A thin plastic lid closes a delivery robot's cargo hatch. It needs a stiff part beneath it, which the seal, hinges and latch can work against.

Datum: the middle of the hatch, in the plane where the seal touches; "back" is toward the hinges.
- The seal is a sponge bulb 10 mm wide. Its centre line is a rectangle of 439 x 341 mm with corners of about 38 mm. It pushes up with 20 N a metre.
- The lid's inner face lies 6 mm above the datum plane. It reaches 210 mm ahead and 214 back. Being plastic, it grows and shrinks with the weather, from -10 to 40 °C. No fixing may show on top.
- Two hinge arms meet the part from below, 117.8 mm either side, each with M5 threads 184 and 200 mm back.
- The latch's catch hangs below on two M3 screws, 11 mm either side and 189 ahead.
- Two M4 screws hold the roof behind the hatch. They sit lower than the part, 80 mm either side and 205 back, and are driven from above past it, before the lid is bonded on.
- One hinge arm is driven with 9 Nm.
- Yearly number: 200.

The seal needs a flat, stiff face all round: 1.5 m at 20 N a metre is 30 N that would bow a thin plastic lid. I make one flat ring from 4 mm 6061 plate by laser. That leaves 2 mm under the lid for soft foam tape, which shears when the plastic grows.

The ring is 21 mm wide, 460 x 362 mm outside and 418 x 320 inside. The 10 mm seal lands near its middle with more than 5 mm to spare on both sides, so a lid that sits a little off still seals.

A tab 44 mm wide runs forward to 206 mm for the catch. Another, 310 mm wide, runs back to 207 mm for the hinge arms; a notch 184 mm wide parts it in two and lets the driver down to the roof's screws, 12 mm inside its ends. The inner corners where tabs meet ring are rounded.

All six screws go in from above and are countersunk, because the 2 mm under the lid leaves no room for raised M5 heads.

The model, in build123d:

```python
"""Lid frame. A seat for the seal, with tabs for the striker (the latch's catch) and the hinges.

The hatch's middle lies at x = 0, y = 63; +y points back, and z = 0 is the plane where the seal touches.
"""

import contextvars
import functools
from build123d import *

POST_X = 135
ROOF_CLEAT_REAR = (80, 268)
BIN_R = 50
NECK = (444, 346)
NECK_Y = 63
LID_FRAME_T = 4
LID_FRAME_Y = (-143, 270)
LID_TABS = (44, 310)
LID_RING = (-8, 13)
HINGE_T = 10
HINGE_SCREWS = (247, 263)
END_PLAY = 0.2
BLOCK = (24, (-24, 8), 24)
STRIKER_Y = -141


def shared(function):
    """Builds a shape once for each set of sizes, apart from the builder that asks for it."""
    return functools.cache(functools.wraps(function)(lambda *sizes: contextvars.Context().run(function, *sizes)))


def at(point, way=(0, 0, 1)):
    """A place whose z axis points the given way."""
    return Plane(origin=point, z_dir=way).location


def grid(xs, ys):
    return [(x, y) for y in ys for x in xs]


def both(v):
    return (v, -v)


CLEAR = {3: 3.4, 4: 4.5, 5: 5.5, 6: 6.6}
UP = (0, 0, 1)


@shared
def turned(*points):
    """The solid of revolution about z of an outline of (r, z)."""
    return Solid.revolve(Face(Wire.make_polygon([(r, 0, z) for r, z in points])), 360, Axis.Z)


def countersunk(d, depth):
    """A clearance hole from z = 0 downward for an ISO 10642 screw."""
    head, r = 1.12 * d, CLEAR[d] / 2
    return turned((0, 0), (head, 0), (r, r - head), (r, -depth), (0, -depth))


def cut(tool, places):
    """Takes the tool away from the part being built, at each place."""
    add([place * tool for place in places], mode=Mode.SUBTRACT)


def level(points, z, way=UP):
    return [at((x, y, z), way) for x, y in points]


HINGE_X = POST_X - BLOCK[0] / 2 - END_PLAY - HINGE_T / 2


@shared
def mouth(inset):
    return (Pos(0, NECK_Y) * RectangleRounded(NECK[0] - 2 * inset, NECK[1] - 2 * inset, BIN_R - 10 - inset)).face()


HINGE_SCREW_AT, STRIKER_SCREWS = grid(both(HINGE_X), HINGE_SCREWS), grid(both(11), [STRIKER_Y + 15])

with BuildPart() as frame:
    with BuildSketch() as outline:
        add(mouth(LID_RING[0]))
        for width, y in zip(LID_TABS, LID_FRAME_Y):
            with Locations((0, (y + NECK_Y) / 2)):
                RectangleRounded(width, abs(y - NECK_Y), 6)
        fillet(outline.vertices().filter_by(lambda v: any(abs(abs(v.X) - width / 2) < 0.01 for width in LID_TABS) and abs(v.Y - NECK_Y) < NECK[1] / 2 - LID_RING[0] + 1), 12)
        add(mouth(LID_RING[1]), mode=Mode.SUBTRACT)
        with Locations((0, LID_FRAME_Y[1])):
            RectangleRounded(2 * ROOF_CLEAT_REAR[0] + 24, 44, 8, mode=Mode.SUBTRACT)
    extrude(amount=LID_FRAME_T)
    cut(countersunk(5, LID_FRAME_T), level(HINGE_SCREW_AT, LID_FRAME_T))
    cut(countersunk(3, LID_FRAME_T), level(STRIKER_SCREWS, LID_FRAME_T))

result = frame.part
```
